A micro servo has to be held beside a drone's rotor shaft so that its gear meshes with an equal one on the shaft's line, 35 mm away. Taking the shaft's axis as datum, the support is a block with a flat face 31 mm high and 22 mm wide, a 17 mm round shoulder standing out of its middle, and M2 threads 11.7 mm above and below; the servo's output lies 35 mm aft at the same height, and its 23 × 12 mm body, rounded to 1.5 mm at the corners, stands upright with its middle 5.5 mm lower and screw holes 28 mm apart in its ears. The gears push with up to 22 N about 12 mm out from the mounting face, and 20 a year are wanted.

What matters most is the gear distance, so one plate carries both centres. A 17.1 mm hole fits the shoulder with 0.05 mm all round and sets the position, and two M2 screws clamp the plate to the block.

It is routed from 2 mm 7075 sheet, tumbled and anodised. That alloy holds M2 threads in 2 mm, five turns, so the servo's screws need no nuts. The servo's opening is 12.4 × 23.4 mm, 0.2 mm clear on each side.

The gear force acts off the plate's face and twists it. The outline therefore widens from the block's 31 mm to 48 mm at the servo, and 3.3 mm of metal remains beside the opening. Between shaft and servo a 20 × 10 mm slot takes out weight and leaves about 5 mm of plate next to each opening.

The part in build123d (millimetres):

```python
"""Servo plate. On the block's flat face, tapped M2 for the servo; the shaft's axis is the origin, X points aft and Y up."""

from build123d import *

SIDES = (-1, 1)
M2_CLEAR = 2.2
CUTTER_R = 1.5  # least inside radius of the routed plates
MODULE = 0.7
PHASE_TEETH = 50
SERVO_Y = MODULE * PHASE_TEETH
TIP_W = 22
TIP_SCREW_Z = 11.7
SHOULDER_D = 17
FRAME_GAP = 31
PLATE_T = 2
SERVO_L = 23
SERVO_W = 12
SERVO_NOSE = 6
SERVO_MID = SERVO_L / 2 - SERVO_NOSE
SERVO_HOLES = (SERVO_MID - 14, SERVO_MID + 14)


def rounded_outline(points, radius):
    with BuildSketch() as outline:
        Polygon(*points, align=None)
        fillet(outline.vertices(), radius)
    return outline.sketch


top, w = SERVO_HOLES[1] + 4.5, SERVO_W / 2 + 3.5
edge = [(-TIP_W / 2, -FRAME_GAP / 2), (TIP_W / 2, -FRAME_GAP / 2), (SERVO_Y - w, -top), (SERVO_Y + w, -top), (SERVO_Y + w, top),
        (SERVO_Y - w, top), (TIP_W / 2, FRAME_GAP / 2), (-TIP_W / 2, FRAME_GAP / 2)]
with BuildPart() as plate:
    with BuildSketch():
        add(rounded_outline(edge, 2.5))
        Circle(SHOULDER_D / 2 + 0.05, mode=Mode.SUBTRACT)
        with Locations((SERVO_Y, -SERVO_MID)):
            RectangleRounded(SERVO_W + 0.4, SERVO_L + 0.4, CUTTER_R, mode=Mode.SUBTRACT)
        with Locations(*((0, s * TIP_SCREW_Z) for s in SIDES)):
            Circle(M2_CLEAR / 2, mode=Mode.SUBTRACT)
        with Locations(*((SERVO_Y, -z) for z in SERVO_HOLES)):
            Circle(1, mode=Mode.SUBTRACT)
        with Locations((SERVO_Y / 2 + 1, 0)):
            SlotOverall(20, 10, rotation=90, mode=Mode.SUBTRACT)
    extrude(amount=PLATE_T)

result = plate.part
```
